Please design the removable top and face of a robot's head, one colour throughout. Datum: neck axis, front −y, mm. The head's shell, 84 across and 80.8 inside, ends at z 50.6. Its front is open 60.9 wide, back to y −20 and down to z 15.5, with 13 mm corners. Inside, at 65°, 180° and 295° from the front, are grooves 15 wide and 0.65 deep, z 29.5 to 32.4. The range finder has two cans, 16 across and 12 long, at x ±13, z 44. Its board, 45 by 20, fronts at y −29.7, with a screw hole at x −20.5, z 36. Its lead needs a tie point overhead. A half-moon mouth piece, 13.2 by 5.2, has its top at z 29.3 and flat back at y −40.2. Keep the right side free for USB: y ±7, z 41.6 to 50.6. Pupils lift the robot, 2.75 N, by this part. 100 a year.

Top and face share a colour, so they are one PLA print with 1.6 mm walls, standing on its flat top.

A lip of 40.2 mm radius reaches 4 mm into the shell and centres it, with a gap for the USB plug. Three catches reach 21.2 mm down to the grooves. They taper from 2.2 to 1 mm and bend 0.5 mm on the way in. Over 19 mm that strains the root by about 1.5 × 2.2 × 0.5 / 19² = 0.5%, which suits upright layers. Their 35° ramps let the crown pull off by hand, at an estimated 25 N.

The cans sit in 16.3 mm sleeves, and the skin swells out round them. The sleeves are slit on the side that prints last, and the bores there are teardrops, so they need no support. A boss takes the board's screw. The mouth's pocket has a 1.2 mm floor, and an eyelet under the top takes the lead's tie.

The model, in build123d:

```python
"""Crown."""

import math
from functools import cache
from build123d import *

LEFT, RIGHT = 1, -1
SIDES = (LEFT, RIGHT)
BODY_R, WALL = 42, 1.6
INNER_R = BODY_R - WALL
PLAY = 0.2  # on each side, between a print and what it takes
LEAD_IN = 0.4
PILOT_D = 1.6
SHORT_SCREW = 6
POST_D = 5.6
LEAD_T = 1.1
TIE_W = 2.5
LID_H = 6.1
NECK_GAP, NECK_R, NECK_Z, JAW_Z, NECK_ROUND, JAW_ROUND = 0.5, 32.2, 12.3, 20.3, 6, 7
HEAD_Z = LID_H + NECK_GAP
RIM_Z, CROWN_Z, CROWN_EDGE, CROWN_ROUND = 50.6, 62.2, (6.4, 4), 7.5
FACE_W = 60.4
CHIN_Z = 15.8
CHIN_ROUND = 13
FACE_BACK = -20
RIM_GROOVE = 0.5
EYE_PITCH = 26
EYE_Z = 44
EYE_Y = -41.7
CAN_D = 16
CAN_L = 12
EYE_BORE = 16.3
EYE_SWELL = [(8, 1), (9, 0.97), (10, 0.78), (11, 0.48), (12, 0.24), (13, 0.09), (14, 0.02), (15, 0)]
SMILE_W, SMILE_H, SMILE_Z = 13.8, 5.4, 29.4
SMILE_BACK = -40.2
SLEEVE_SLIT, TEARDROP_L = 9.6, 8.8
USB_NOTCH_W = 14
LIP_H, LIP_T = 4, 1.2
CATCH_ANGLES, CATCH_L, CATCH_W, CATCH_BITE = (65, 180, 295), 21.2, 14, 0.5  # from the front
CATCH_ROOT, CATCH_TIP, CATCH_RAMP = 2.2, 1, 35  # the crown pulls off at about 25 N, nine times the robot's weight
EYELET_AT, EYELET_W, EYELET_H = (-13, -15), 4 * LEAD_T, 3.6  # under the crown, for the tie on the range finder's lead
PCB_T = 1.6
SENSOR_Y = EYE_Y + CAN_L
SENSOR_HOLE = (-20.5, -8)
ON_BASE = (Align.CENTER, Align.CENTER, Align.MIN)
BELOW = (Align.CENTER, Align.CENTER, Align.MAX)


def tan(degrees):
    return math.tan(math.radians(degrees))


def both(half):
    return (-half, half)


def block(xs, ys, zs, mode=Mode.ADD):
    """A box between two values of x, of y and of z."""
    with Locations(tuple(sum(span) / 2 for span in (xs, ys, zs))):
        Box(*(abs(b - a) for a, b in (xs, ys, zs)), mode=mode)


def rounded_outline(corners, plane=Plane.XY):
    """A sketch through corners (u, v) or (u, v, radius)."""
    with BuildSketch(plane) as sketch:
        with BuildLine():
            Polyline(*[c[:2] for c in corners], close=True)
        make_face()
        for u, v, radius in (c for c in corners if len(c) == 3):
            fillet(sketch.vertices().sort_by_distance((u, v, 0))[0], radius)
    return sketch.sketch


@cache
def pilot(depth):
    """A pilot hole for a tapping screw, from z = 0 down, with its lead-in."""
    r = PILOT_D / 2
    with BuildPart() as hole:
        revolve(rounded_outline([(0, 0), (0, -depth), (r, -depth), (r, -LEAD_IN), (r + LEAD_IN, 0)], Plane.XZ), Axis.Z)
    return hole.part


def swelling(rings, inward):
    """A skin through closed rings of points, made solid toward the inside."""
    curves = [Wire([Edge.make_spline(points, periodic=True, parameters=list(range(len(points) + 1)))]) for points in rings]
    return Solid.extrude(Shell.make_loft(curves).face(), inward)


@cache
def skull(inset):
    """Neck, jaw and crown as one body; with an inset, the room in it."""
    r, neck, top = BODY_R - inset, NECK_R - inset, CROWN_Z - inset
    lift = inset * math.tan(math.atan2(BODY_R - NECK_R, JAW_Z - NECK_Z) / 2)
    across, down = (size - 0.5 * inset for size in CROWN_EDGE)
    with BuildPart() as body:
        revolve(rounded_outline([(0, HEAD_Z + inset), (neck, HEAD_Z + inset), (neck, NECK_Z + lift, NECK_ROUND + inset), (r, JAW_Z + lift, JAW_ROUND - inset),
                                 (r, top - down, CROWN_ROUND - inset), (r - across, top), (0, top)], Plane.XZ), Axis.Z)
    return body.part


@cache
def green_zone(gap):
    """The part of the skull that belongs to the crown: all above the rim, and the face."""
    half = FACE_W / 2 + gap
    with BuildPart() as zone:
        block(both(BODY_R + 1), both(BODY_R + 1), (RIM_Z, CROWN_Z + 1))
        extrude(rounded_outline([(-half, RIM_Z), (-half, CHIN_Z - gap, CHIN_ROUND + gap), (half, CHIN_Z - gap, CHIN_ROUND + gap), (half, RIM_Z)],
                                Plane.XZ.offset(-FACE_BACK)), BODY_R + 1 + FACE_BACK, dir=(0, -1, 0))
    return zone.part


def catch_ring(corners, width):
    """A section turned about the neck's axis, at each of the crown's catches."""
    arc = math.degrees(width / INNER_R)
    with BuildPart() as one:
        revolve(rounded_outline(corners, Plane.XZ), Axis.Z, arc)
    return [Rot(0, 0, angle - 90 - arc / 2) * one.part for angle in CATCH_ANGLES]


BARB_R, BARB_Z = INNER_R + CATCH_BITE, RIM_Z - CATCH_L + 2.2


def ramp(radius, lift=0):
    """A point of the ramp by which a catch holds and lets go."""
    return radius, BARB_Z + lift + (BARB_R - radius) / tan(CATCH_RAMP)


def smile_outline(play):
    with BuildSketch(Plane.XZ.offset(-SMILE_BACK)) as sketch:
        half = SMILE_W / 2 + 1.4 * play
        with BuildLine():
            ThreePointArc((-half, SMILE_Z + play), (0, SMILE_Z - SMILE_H - play), (half, SMILE_Z + play))
            Line((half, SMILE_Z + play), (-half, SMILE_Z + play))
        make_face()
        fillet(sketch.vertices(), 0.4)
    return sketch.sketch


def eye_swelling():
    """The left eye's surround: rings that sink from the can's rim into the round of the face."""
    rings = []
    for radius, share in EYE_SWELL:
        points = []
        for step in range(-12, 12):
            x = EYE_PITCH / 2 + radius * math.cos(math.radians(15 * step))
            z = EYE_Z + radius * math.sin(math.radians(15 * step)) * (1 - (radius - CAN_D / 2) / 70)
            brow = max(z - RIM_Z - 3, 0) ** 2 / (1.6 * CROWN_ROUND)
            face_y = -math.sqrt((BODY_R - brow - 0.2) ** 2 - x ** 2)
            points.append((x, face_y + share * (EYE_Y + 0.3 - face_y), z))
        rings.append(points)
    return swelling(rings, (0, 7, 0))


lip_r, sleeve_r = INNER_R - PLAY, EYE_BORE / 2 + LIP_T
gusset = 0.7 * sleeve_r
with BuildPart() as lip:  # locates the crown in the head
    revolve(rounded_outline([(lip_r - LIP_T, RIM_Z - LIP_H), (lip_r - LEAD_IN, RIM_Z - LIP_H), (lip_r, RIM_Z - LIP_H + LEAD_IN), (lip_r, RIM_Z + 0.2),
                             (INNER_R + 0.5, RIM_Z + 0.2), (INNER_R + 0.5, RIM_Z + 3), (lip_r - LIP_T, RIM_Z + 1)], Plane.XZ), Axis.Z)
    block(both(BODY_R), (-BODY_R, FACE_BACK), (0, CROWN_Z), Mode.SUBTRACT)
    block((-BODY_R, 6 - BODY_R), both(USB_NOTCH_W / 2), (0, RIM_Z + 0.2), Mode.SUBTRACT)
    add(catch_ring([(lip_r - 2, RIM_Z - CATCH_L), (BODY_R, RIM_Z - CATCH_L), (BODY_R, CROWN_Z), (lip_r - 2, CROWN_Z)], CATCH_W + 2), mode=Mode.SUBTRACT)
# Tapered catches
catches = catch_ring([(lip_r - CATCH_TIP, RIM_Z - CATCH_L), (lip_r - 0.2, RIM_Z - CATCH_L), (BARB_R, BARB_Z - 0.4), ramp(BARB_R), ramp(lip_r), (lip_r, RIM_Z + 0.2),
                      (INNER_R + 0.5, RIM_Z + 0.2), (INNER_R + 0.5, RIM_Z + 4), (lip_r - CATCH_ROOT, RIM_Z + 1), (lip_r - CATCH_ROOT, RIM_Z)], CATCH_W)
with BuildPart() as inner:  # slit sleeves for the cans, a boss for the range finder's screw, and a pad behind the smile
    with BuildSketch(Plane.XZ.offset(-SENSOR_Y)):
        with Locations(*[(s * EYE_PITCH / 2, EYE_Z) for s in SIDES]):
            Circle(sleeve_r)
            Polygon((-gusset, gusset), (gusset, gusset), (LIP_T / 2, 2 * gusset - LIP_T / 2), (LIP_T / 2, CROWN_Z - EYE_Z), (-LIP_T / 2, CROWN_Z - EYE_Z),
                    (-LIP_T / 2, 2 * gusset - LIP_T / 2), align=None)
        with Locations((SENSOR_HOLE[0], EYE_Z + SENSOR_HOLE[1])):
            Circle(POST_D / 2)
        with Locations(*[(s * EYE_PITCH / 2, EYE_Z - sleeve_r) for s in SIDES]):
            Rectangle(SLEEVE_SLIT, sleeve_r, mode=Mode.SUBTRACT)
    extrude(amount=CAN_L)
    extrude(rounded_outline([(-BODY_R, SMILE_Z - SMILE_H - 1.2), (SMILE_BACK + 1.2, SMILE_Z - SMILE_H - 1.2), (SMILE_BACK + 1.2, SMILE_Z + 1),
                             (-BODY_R, SMILE_Z + 4)], Plane.YZ), SMILE_W / 2 + 2, both=True)
    add(skull(WALL / 2), mode=Mode.INTERSECT)
with BuildPart() as crown:
    add(skull(0))
    add([eye_swelling(), eye_swelling().mirror(Plane.YZ)])
    add(skull(WALL), mode=Mode.SUBTRACT)
    add(green_zone(0), mode=Mode.INTERSECT)
    # The seam on the head's rim shows as a groove, from one side of the face round to the other
    face_arc = math.degrees(math.asin(FACE_W / 2 / BODY_R))
    groove = rounded_outline([(BODY_R - RIM_GROOVE, RIM_Z), (BODY_R + RIM_GROOVE, RIM_Z), (BODY_R + RIM_GROOVE, RIM_Z + 2 * RIM_GROOVE)], Plane.XZ)
    revolve(Rot(0, 0, face_arc - 90) * groove, Axis.Z, 360 - 2 * face_arc, mode=Mode.SUBTRACT)
    add([lip.part, *catches, inner.part])
    with Locations((*EYELET_AT, CROWN_Z - WALL)):
        Box(EYELET_W, TIE_W + 4, EYELET_H, align=BELOW)
        Box(EYELET_W, TIE_W + 4 * PLAY, EYELET_H / 2, align=BELOW, mode=Mode.SUBTRACT)
    for s in SIDES:
        with Locations(Location((s * EYE_PITCH / 2, SENSOR_Y, EYE_Z), (90, 0, 0))):
            Cylinder(EYE_BORE / 2, CAN_L + 1, align=ON_BASE, mode=Mode.SUBTRACT)
            Cone(EYE_BORE / 2 + 0.3, EYE_BORE / 2, 0.3, align=ON_BASE, mode=Mode.SUBTRACT)
    # Behind the skin the bores are teardrops
    with BuildSketch(Plane.XZ.offset(-SENSOR_Y)):
        with Locations(*[(s * EYE_PITCH / 2, EYE_Z - (EYE_BORE / 2 - PLAY) / math.sqrt(2)) for s in SIDES]):
            Rectangle(EYE_BORE / 2 - PLAY, EYE_BORE / 2 - PLAY, rotation=45)
    extrude(amount=TEARDROP_L, mode=Mode.SUBTRACT)
    add(Location((SENSOR_HOLE[0], SENSOR_Y, EYE_Z + SENSOR_HOLE[1]), (-90, 0, 0)) * pilot(SHORT_SCREW - PCB_T + 0.6), mode=Mode.SUBTRACT)
    extrude(smile_outline(PLAY / 2), 3, dir=(0, -1, 0), mode=Mode.SUBTRACT)

result = crown.part
```
